Please design the underside skin of a drone's right outer wing panel. The panel starts at a joint, has a constant 280 mm chord and ends 550 mm outboard, where a separate tip begins.

The outer line, in millimetres aft of the leading edge and below the chord line, runs straight between (280, 1.1), (85, 15.5), (22, 13.5) and (0, 4.5). The last three corners are rounded to 600, 80 and 7 mm. An upper skin meets it at the leading edge, 0.9 mm above the chord line, and over a strip at the trailing edge, 252 to 276 mm aft.

Foam supports it from 40 to 377 mm outboard, and ribs stand at 3, 380, 409 and 481 mm. An aileron takes the space from 383 mm outboard and 224 mm aft. A spruce spar backs the skin along it, 214 to 218 mm aft, and the tip's plug reaches 14 mm in under the skin's outer end.

A 4 g gust means about 1.2 kPa of lift over the whole wing. It lives outdoors, and 60 are needed a year.

The section does not change along the panel, so the skin bends in one direction only. A flat sheet can be rolled to it without a mould, which suits 60 a year. I use 1 mm polycarbonate, cut flat, rolled hot and painted. It takes the tight 7 mm nose radius when warm.

One millimetre is enough because foam and ribs back most of the sheet and keep it from buckling under the 1.2 kPa.

The skin is 549.25 mm long. It stops 0.75 mm short of the joint, so that two panels meet on their ribs and not on their skins. At the nose it ends where the upper skin begins, less half of a 0.1 mm bond line.

The rear outer corner is cut away from 224 mm aft and 383 mm outboard for the aileron. There are no other openings, so this face stays smooth.

The model, in build123d:

```python
"""Right wing skin, drawn with the wing's underside up.

x runs aft from the leading edge, and z from the chord line towards the underside. y = 0 is the middle of the whole wing,
so the panel's joint lies at y = -600 and its outer end at y = -1150.
"""

import math
from functools import cache
from build123d import *

RIGHT, LEFT = SIDES = (-1, 1)
GLUE = 0.1
ADD = Mode.ADD
CUT = Mode.SUBTRACT
CHORD = 280
SKIN = 1
FOIL = [  # corners of a 14% section with 2% camber, each with its radius
    (CHORD, 1.1, 0), (85, 15.5, 600), (22, 13.5, 80), (0, 4.5, 7), (0, -6.5, 8),
    (26, -20, 100), (74, -24.9, 470), (155, -24.2, 600), (CHORD, -1.1, 0),
]
BELLY, BACK = 1, -1  # the wing's two faces
JOINT_Y, JOINT_GAP = 600, 0.75
TIP_Y = 1150  # the rolled skin ends where the tip starts to curve
TIP_PLUG = 14
TIP_SCREWS = (40, 170)
SPAR = (84, -5)
AILERON_IN = 983
COVE = 224
SERVO_RIB_YS = (1009, 1081)
SERVO_HATCH = (105, 178)
SERVO_HATCH_LAP = 5


def polar(radius, angle):
    return Vector(radius * math.cos(math.radians(angle)), radius * math.sin(math.radians(angle)))


def facing(point, normal, x=(1, 0, 0)):
    """A place at the point, with z along the normal and x as near to the given one as it can be."""
    normal, x = Vector(normal).normalized(), Vector(x)
    return Plane(point, x - normal * x.dot(normal), normal).location


def solve(falling, low, high):
    """Where a falling function passes zero."""
    for _ in range(30):
        middle = (low + high) / 2
        low, high = (middle, high) if falling(middle) > 0 else (low, middle)
    return low


@cache
def foil_bends():
    """Centre, radius, first angle and turn of each bend of the wing's section."""
    bends = []
    for before, (u, v, radius), after in zip(FOIL, FOIL[1:], FOIL[2:]):
        heading = math.degrees(math.atan2(v - before[1], u - before[0]))
        turn = (math.degrees(math.atan2(after[1] - v, after[0] - u)) - heading) % 360
        start = Vector(u, v) - polar(radius * math.tan(math.radians(turn / 2)), heading)
        bends.append((start + polar(radius, heading + 90), radius, heading - 90, turn))
    return bends


@cache
def foil_edges(inset=0, until=CHORD):
    """From the trailing edge along the belly face, round the nose and back."""
    bends = foil_bends()
    arcs = [[centre + polar(radius - inset, first + turn * t) for t in (0, 0.5, 1)] for centre, radius, first, turn in bends]
    ways = polar(1, bends[0][2] - 90), polar(1, bends[-1][2] + bends[-1][3] + 90)
    ends = [point + way * ((until - point.X) / way.X) for point, way in zip((arcs[0][0], arcs[-1][2]), ways)]
    edges, last = [], ends[0]
    for arc in arcs:
        edges += [Edge.make_line(last, arc[0]), Edge.make_three_point_arc(*arc)]
        last = arc[2]
    return [*edges, Edge.make_line(last, ends[1])]


@cache
def foil_line(inset=0, until=CHORD):
    return Wire(foil_edges(inset, until))


def half_foil(inset, face, until=CHORD):
    """The edges of one face, which ends in the middle of the nose."""
    edges = foil_edges(inset, until)
    nose = edges[6]
    seam = nose @ 0.5 + Vector(0, face * GLUE / 2)
    return [*edges[:6], Edge.make_line(nose @ 0, seam)] if face == BELLY else [Edge.make_line(seam, nose @ 1), *edges[7:]]


@cache
def foil_run(u, face):
    """How far round the skin, from 0 to 1, a station on one face lies."""
    line = foil_line(SKIN / 2)
    return solve(lambda t: face * ((line @ t).X - u), *((0, 0.49) if face == BELLY else (0.5, 1)))


def on_foil(u, y, face):
    """A place on the outside of the wing, in the wing's own axes."""
    line, run = foil_line(SKIN / 2), foil_run(u, face)
    point, way = line @ run, line % run
    return facing((point.X, y, point.Y), (way.Y, 0, -way.X)) * Pos(0, 0, SKIN / 2)


def peg(places, diameter, low, high, mode=CUT):
    """A hole or a boss along z of each place, in the part that is being built."""
    with Locations(*[place * Pos(0, 0, (low + high) / 2) for place in places]):
        Cylinder(diameter / 2, high - low, mode=mode)


def block(xs, ys, zs, mode=ADD):
    """A box between limits, in the part that is being built."""
    with Locations(tuple(sum(pair) / 2 for pair in (xs, ys, zs))):
        Box(*(abs(b - a) for a, b in (xs, ys, zs)), mode=mode)


TIP_SCREW_Y, TIP_SCREW_HOLE = TIP_Y - TIP_PLUG / 2, 3.2


def spanwise(outline, start, end):
    """An outline in the plane of a rib, drawn out between two stations."""
    return Solid.extrude(Plane.XZ.offset(-start) * outline.face(), (0, end - start, 0))


def wing_skin(start, end, face):
    """Half a skin. The two are laid onto the cores from each side, and meet at the nose and over the trailing edge's strip."""
    outside, inside = half_foil(0, face), half_foil(SKIN, face, CHORD - 0.15)
    ends = [Edge.make_line(outside[k] @ t, inside[k] @ t) for k, t in ((0, 0), (-1, 1))]
    return spanwise(Face(Wire([*outside, *inside, *ends])), start, end)


SERVO_HATCH_YS = (SERVO_RIB_YS[0] - SERVO_HATCH_LAP, SERVO_RIB_YS[1] + SERVO_HATCH_LAP)


def on_side(side, shape):
    return shape if side == LEFT else mirror(shape, Plane.XZ)


side = RIGHT
face = BELLY

with BuildPart() as part:
    add(wing_skin(JOINT_Y + JOINT_GAP, TIP_Y, face))
    block((COVE, CHORD + 5), (AILERON_IN, TIP_Y + 5), (-30, 30), CUT)
    if face == BACK:
        block(SERVO_HATCH, SERVO_HATCH_YS, (-30, SPAR[1]), CUT)
        peg([on_foil(u, TIP_SCREW_Y, BACK) for u in TIP_SCREWS], TIP_SCREW_HOLE, -3, 2)

result = on_side(side, part.part)
```
